- The job: clamp the roots of four quadcopter arms from above and hold the nuts for their screws.
- Datum is the frame centre, x to the side and y lengthwise. The arms are 12.6 mm wide and lie at 39.5° to x in all four quarters.
- Nuts with a knurled 4.48 mm shank, 1.9 mm long, and a 6 mm flange go at (0, 0), (±6.17, ±5.09) and (±15.25, ±15.25).
- M3 screws from below end 2.5 mm above the arms.
- M2 board screws pass at (±10, ±10).
- Motor leads, 1.5 mm thick, rise at y = ±19.5, within 8 mm of x = 0. Control boards hang 5 mm above the part.
- An arm's thrust, 15 N at 111.5 mm from the centre, loads its inner nut with about 100 N and its outer one with 115 N.
- Must not conduct. One per craft, 1,000 a year.

I rout this from 2 mm phenolic laminate, which insulates and costs little. Two millimetres just houses the 1.9 mm shanks, so the nuts don't touch the arms and the screws pull the flanges down on the plate.

The outline is an X whose lobes are as wide as the arms, 12.6 mm, and reach 31.5 mm from the centre. That is 10 mm beyond the outer nuts, so the arm is supported past its last screw hole. Between the lobes, front and rear, the edge curves in to about 15.8 mm from the centre and leaves the motor leads at least 1.5 mm.

The nine nut holes are 4.4 mm, which gives the knurls 0.08 mm of press. Four 2.2 mm holes pass the M2 screws. The upper edge has a 0.5 mm chamfer, since hands and wires meet it there.

CAD program (FreeCAD, mm):

```python
"""Brace."""

import math

import FreeCAD as App
import Part
from FreeCAD import Vector

MOTOR_X, MOTOR_Y = 86, 71
ARM_ANGLE = math.degrees(math.atan2(MOTOR_Y, MOTOR_X))
CORNERS = {"front left": (1, -1), "front right": (-1, -1), "rear right": (-1, 1), "rear left": (1, 1)}
PLATE_T = 2
STACK_PITCH, MINI_STACK_PITCH = 30.5, 20  # flight controller patterns: 30.5 x 30.5 M3 and 20 x 20 M2
MINI_STACK_HOLE = 2.2                     # through base plate, arms and brace, for long screws from below
NUT_RADIUS = 8                            # inner arm screws
BRACE_LOBE, BRACE_HALF_WIDTH, BRACE_CORNER = 31.5, 6.3, 2
BRACE_WAIST, BRACE_THROAT = (12, 14), (10, 24)   # where the flanks meet, and the radius there
BRACE_CHAMFER = 0.5
NUT_HOLE = 4.4


def polar(radius, angle):
    return radius * math.cos(math.radians(angle)), radius * math.sin(math.radians(angle))


def turned(x, y, angle):
    c, s = polar(1, angle)
    return x * c - y * s, x * s + y * c


def flipped(corners):
    return [(-x, y, r) for x, y, r in reversed(corners)]


def both_sides(half):
    return half + flipped([corner for corner in half if corner[0]])


def outline(corners):
    """A polygon with a radius at each corner."""
    points = [Vector(x, y, 0) for x, y, _ in corners]
    arcs = []
    for i, (x, y, radius) in enumerate(corners):
        point = points[i]
        back = (points[i - 1] - point).normalize()
        ahead = (points[(i + 1) % len(points)] - point).normalize()
        half_angle = back.getAngle(ahead) / 2
        setback = radius / math.tan(half_angle)
        middle = (back + ahead).normalize() * (radius / math.sin(half_angle) - radius)
        arcs.append((point + back * setback, point + middle, point + ahead * setback))
    edges = []
    for i, (start, middle, end) in enumerate(arcs):
        edges.append(Part.Arc(start, middle, end).toShape())
        edges.append(Part.LineSegment(end, arcs[(i + 1) % len(arcs)][0]).toShape())
    return Part.Face(Part.Wire(edges))


STUDS = [(sx * STACK_PITCH / 2, sy * STACK_PITCH / 2) for sx, sy in CORNERS.values()]
MINI_STUDS = [(sx * MINI_STACK_PITCH / 2, sy * MINI_STACK_PITCH / 2) for sx, sy in CORNERS.values()]
NUT_X, NUT_Y = polar(NUT_RADIUS, ARM_ANGLE)
NUTS = [(0, 0)] + [(sx * NUT_X, sy * NUT_Y) for sx, sy in CORNERS.values()]


def brace_outline():
    lobe = [(*turned(BRACE_LOBE, side * BRACE_HALF_WIDTH, ARM_ANGLE), BRACE_CORNER) for side in (-1, 1)]
    rear = [*lobe, (0, *BRACE_THROAT)]
    front = [(x, -y, r) for x, y, r in reversed(rear)]
    return outline(both_sides([*front, (BRACE_WAIST[0], 0, BRACE_WAIST[1]), *rear]))


brace = brace_outline().extrude(Vector(0, 0, PLATE_T))
top_edges = [e for e in brace.Edges if e.CenterOfMass.z > PLATE_T - 0.01]
brace = brace.makeChamfer(BRACE_CHAMFER, top_edges)

holes = [Part.makeCylinder(NUT_HOLE / 2, PLATE_T + 2, Vector(x, y, -1)) for x, y in NUTS + STUDS]
holes += [Part.makeCylinder(MINI_STACK_HOLE / 2, PLATE_T + 2, Vector(x, y, -1)) for x, y in MINI_STUDS]
brace = brace.cut(Part.makeCompound(holes))

result = brace
Part.show(result)
```
